A hydraulic cylinder that lifts a mower's head is anchored on a 12 mm steel plate, which bridges two upright 6 mm steel cheeks. At each cheek something must carry that plate, level with the cheek's top edge, and take two M10 bolts from above. The bolts stand 65 mm apart along the cheek and 20 mm out from its outer face; the plate is 107 mm long and reaches 40 mm out. The cylinder pulls forward with 8.8 kN or pushes back with 12.6 kN, 68 mm above the cheek's top, so one bolt on each side is drawn up with about 7 kN. At one cheek a belt cover lies 17 mm below the top edge. The machine works outdoors, and 600 of these are needed a year.

The bolts come from above, and the belt cover leaves no room for nuts and a spanner underneath. So the piece is a flat S355 bar with two tapped M10 holes, welded along the cheek.

It is 95 × 40 mm, as wide as the plate reaches, and 12 mm thick, which leaves 5 mm above the cover. The thread is 12 mm long: 7,000 / (π × 8.5 × 12) = 22 MPa in shear. The bar stands out from the cheek, and the loaded bolt bends it with 7 kN × 20 mm = 140 N m. Spread over 35 mm of its length, that is 140,000 / (35 × 12² / 6) = 167 MPa, well within S355.

It is laser cut, then drilled and tapped. The holes lie symmetrically, so one piece fits both cheeks.

The model, in build123d:

```python
"""Cheek shelf. x runs forward along the cheek, measured from the mower's rear idler; y = 0 is the line of the bolts,
20 mm out from the cheek's outer face; z = 0 is the underside, 12 mm below the cheek's top edge.
CHEEK_OUT and CHEEK_BOLT_Y are measured from the mower's middle."""

from build123d import *

CHEEK_OUT = 96
CHEEK_BOLT_Y = 76
CHEEK_SHELF = (735, 830)
CHEEK_SHELF_T = 12
SADDLE_BOLT_X = (750, 815)


def holes(points, d):
    with Locations(*points):
        Circle(d / 2, mode=Mode.SUBTRACT)


xs = CHEEK_SHELF
thick = CHEEK_SHELF_T
bolts = SADDLE_BOLT_X
d = 10

with BuildPart() as bar:
    with BuildSketch():
        with Locations((sum(xs) / 2, 0)):
            Rectangle(xs[1] - xs[0], 2 * (CHEEK_OUT - CHEEK_BOLT_Y))
        holes([(x, 0) for x in bolts], d)
    extrude(amount=thick)

result = bar.part
```
